Back half of a robotic forearm's upper shell, between z 114 and z 215. z runs up the roll axis from the elbow; y points to the back of the hand.

- Skin (x; y): z 120, −39 to 62; −39 to 49. z 165, −35 to 49; −33 to 40. z 212, −32 to 37; −29 to 33.
- Lower shell: enters by a 4 mm lip, 1.6 mm under the skin.
- Wrist cuff: enters at the top by a 4 mm spigot, 3.2 mm under the skin.
- Removable lid: meets at y 4.
- Servo bed: floor from y 25.5 to 28.5, 62 wide about x 10, ending at z 139.55. Tendons pull it toward the hand with up to 450 N.
- Circuit board: back face at y 22; holes for 2.2 mm screws at x −13.5 and 20.5, z 162 and 204.
- Cables pass under the bed at x −2 and 22.
- Yearly need: 20.

The 450 N pull settles this part. Glue under the bed would carry it in shear, so I add a positive stop: three ribs support the bed's floor, then step up 4 mm into shoulders against its end. The ribs are 9, 2.6 and 2.6 mm thick, which gives 14.2 × 3 = 43 mm² of contact and about 11 MPa, fair for ABS. The cables pass between them.

It is filament-printed upright on the cuff end, so everything inside must grow out of the wall as the print rises toward the elbow. The shoulders therefore run back to the wall at 45°, and so do the four 7 mm square board posts. The upper two posts are cut off flat at z 210.7 to clear the cuff's spigot, which leaves ledges up to 3 mm deep; these need printed supports, 4.3 mm high. Each post has a 1.75 mm pilot hole.

The wall is 3 mm. At the lower end it is recessed from inside to 1.4 mm for the neighbour's lip, with 0.2 mm to spare. The inside stays clear over the last 4.3 mm for the cuff's spigot. Along the lid, a thin lip reaches 3 mm past the parting.

The model, in build123d:

```python
"""Front trough. Its ribs carry the front of the servo bed, and end in shoulders that take the lines' pull."""

from functools import cache
from build123d import *

RUN = 0.3  # at each end of a servo, and before the end of the cuff's spigot
PUSH = 0.2  # between pieces that are pushed together
LEAD = 0.4
FAR = 400  # beyond any piece
ARM_ROWS = ((-1, -30, 56, -36, 46), (40, -38, 64, -40, 50), (80, -43, 67, -42, 52), (120, -39, 62, -39, 49),
            (165, -35, 49, -33, 40), (212, -32, 37, -29, 33), (258, -33, 32, -29, 32), (303, -31, 29, -29, 30))
ARM_FULL = 2.25
WALL, LAP = 3, 4
SEAM_Z = 114
CUFF_Z = 215
PARTING_Y = 4  # between lid and trough
EAR = (42, 72, 98)
EAR_Y = -9
CASE_X = (-10, 30.5)
CASE_Z = (-27, 10)
BED_X = 10
TAB_Y = -2
BED_T = 3
FLOOR_Y = TAB_Y - CASE_Z[0] + 0.5
FRONT_ROW_Z = 112
POST_T = 7
SERVO_REACH = (CASE_X[1] - CASE_X[0]) / 2 + RUN
BED_END = FRONT_ROW_Z + SERVO_REACH + POST_T
BED_RIBS = ((0, 9), (-24, 2.6), (24, 2.6))
BED_STOP = 4  # height and length of the ribs' shoulders
BOARD_AT = (3.5, 22, 183)
BOARD_HOLES = (34, 42)
BOARD_POST = 7
BOARD_PILOT_D = 1.75
FRONT = Plane.XZ  # x across, z up, seen from the palm side
SIDE = Plane.YZ
BOARD_PLACE = Pos(*BOARD_AT) * FRONT.location
CUT, KEEP = Mode.SUBTRACT, Mode.INTERSECT


def spot(place, x=0, y=0, z=0):
    return (place * Pos(x, y, z)).position


def way(place, x=0, y=0, z=1):
    return spot(place, x, y, z) - spot(place)


def corners(size):
    return [(i * size[0] / 2, j * size[1] / 2) for i in (-1, 1) for j in (-1, 1)]


def block(x, y, z, mode=Mode.ADD, at=Location()):
    with Locations(at * Pos(sum(x) / 2, sum(y) / 2, sum(z) / 2)):
        Box(abs(x[1] - x[0]), abs(y[1] - y[0]), abs(z[1] - z[0]), mode=mode)


def pull(sketch, plane, span, mode=Mode.ADD, at=Location()):
    """Extrudes a sketch between two distances from a plane."""
    place = at * plane.location * Pos(0, 0, min(span))
    extrude(sketch.moved(place), amount=max(span) - min(span), dir=way(place), mode=mode)


def outline(points, mode=Mode.ADD):
    """A polygon, whichever way round its corners are listed."""
    points = list(points)
    area = sum(a[0] * b[1] - a[1] * b[0] for a, b in zip(points, points[1:] + points[:1]))
    Polygon(*(points if area > 0 else points[::-1]), align=None, mode=mode)


def prism(plane, points, span, mode=Mode.ADD, at=Location()):
    with BuildSketch() as sketch:
        outline(points)
    pull(sketch.sketch, plane, span, mode, at)


def turned(points, mode=Mode.ADD, places=(Location(),), arc=360):
    """Revolves a profile of (radius, z) about z, at each place."""
    with BuildSketch(Plane.XZ) as profile:
        outline(points)
    body = revolve(profile.sketch, Axis.Z, arc, mode=Mode.PRIVATE)
    with Locations(*places):
        add(body, mode=mode)


def holes(places, d, depth, lead=LEAD, both=False):
    """Holes with a lead-in at the mouth, or at both ends."""
    r = d / 2
    far = [(r, lead - depth), (r + lead, -depth)] if both else [(r, -depth)]
    turned([(0, 0), (r + lead, 0), (r, -lead), *far, (0, -depth)], CUT, places)


def oval(z, x0, x1, y0, y1, full):
    """Four quarter curves; full is 2 for an ellipse, and more toward a square."""
    handle, middle = (8 * 2 ** (-1 / full) - 4) / 3, Vector((x0 + x1) / 2, (y0 + y1) / 2, z)
    across, deep = Vector((x1 - x0) / 2, 0), Vector(0, (y1 - y0) / 2)
    spokes = [across, deep, -across, -deep, across]
    return Wire([Edge.make_bezier(middle + a, middle + a + b * handle, middle + b + a * handle, middle + b) for a, b in zip(spokes, spokes[1:])])


def body(rows, full, ruled=False):
    """A smooth solid along z through rows of z, x0, x1, y0, y1."""
    return Solid.make_loft([oval(*row, full) for row in rows], ruled)


@cache
def forearm(inset=0):
    return body([(z, x0 + inset, x1 - inset, y0 + inset, y1 - inset) for z, x0, x1, y0, y1 in ARM_ROWS], ARM_FULL)


def between(z0, z1, mode=KEEP):
    block((-FAR, FAR), (-FAR, FAR), (z0, z1), mode)


def arm_slice(inset, z0, z1):
    with BuildPart() as part:
        add(forearm(inset))
        between(z0, z1)
    return part.part


def board_screw_places(z=0):
    return [BOARD_PLACE * Pos(x, y, z) for x, y in corners(BOARD_HOLES)]


def trough_side(reach, z0, z1, mode):
    """All that lies behind the parting, which is straight here, since its ears lie below this part; reach moves it toward the lid."""
    line = [(PARTING_Y, z0), (PARTING_Y, EAR[0]), (EAR_Y, EAR[1]), (PARTING_Y, EAR[2]), (PARTING_Y, z1)]
    prism(SIDE, [*((y - reach, z) for y, z in line if z0 <= z <= z1), (FAR, z1), (FAR, z0)], (-FAR, FAR), mode)


def trough(z0, z1, lap, ribs):
    """A length of the trough. The inner half of its wall goes on as a lip, under the lid and by lap into the next length."""
    with BuildPart() as lip:
        add(forearm((WALL + PUSH) / 2))
        trough_side(LAP - 1, z0, z1 + lap, KEEP)
        if lap:
            block((-FAR, FAR), (-FAR, PARTING_Y), (z1, FAR), CUT)
    with BuildPart() as room:
        add(forearm(WALL))
        add(ribs, mode=CUT)
    with BuildPart() as part:
        add(forearm())
        trough_side(0, z0, z1, KEEP)
        add(lip.part)
        add(room.part, mode=CUT)
    return part.part


y, half, run = BOARD_AT[1], BOARD_POST / 2, 30
seat, crest, end = FLOOR_Y + BED_T, FLOOR_Y + BED_T - BED_STOP, BED_END + BED_STOP
rib = [(seat, SEAM_Z), (seat, BED_END), (crest + LEAD, BED_END), (crest, BED_END + LEAD), (crest, end), (crest + run, end + run), (crest + run, SEAM_Z)]
with BuildPart() as posts:
    for x, t in BED_RIBS:
        prism(SIDE, rib, (BED_X + x - t / 2, BED_X + x + t / 2))
    for place in board_screw_places():
        x, _, z = spot(place)
        prism(SIDE, [(y, z - half), (y, z + half), (y + run, z + half + run), (y + run, z - half)], (x - half, x + half))
    between(CUFF_Z - LAP - RUN, FAR, CUT)
with BuildPart() as part:
    add(trough(SEAM_Z, CUFF_Z, 0, posts.part))
    add(arm_slice((WALL - PUSH) / 2, SEAM_Z - 1, SEAM_Z + LAP + PUSH), mode=CUT)
    holes(board_screw_places(), BOARD_PILOT_D, 5.6)

result = part.part
```
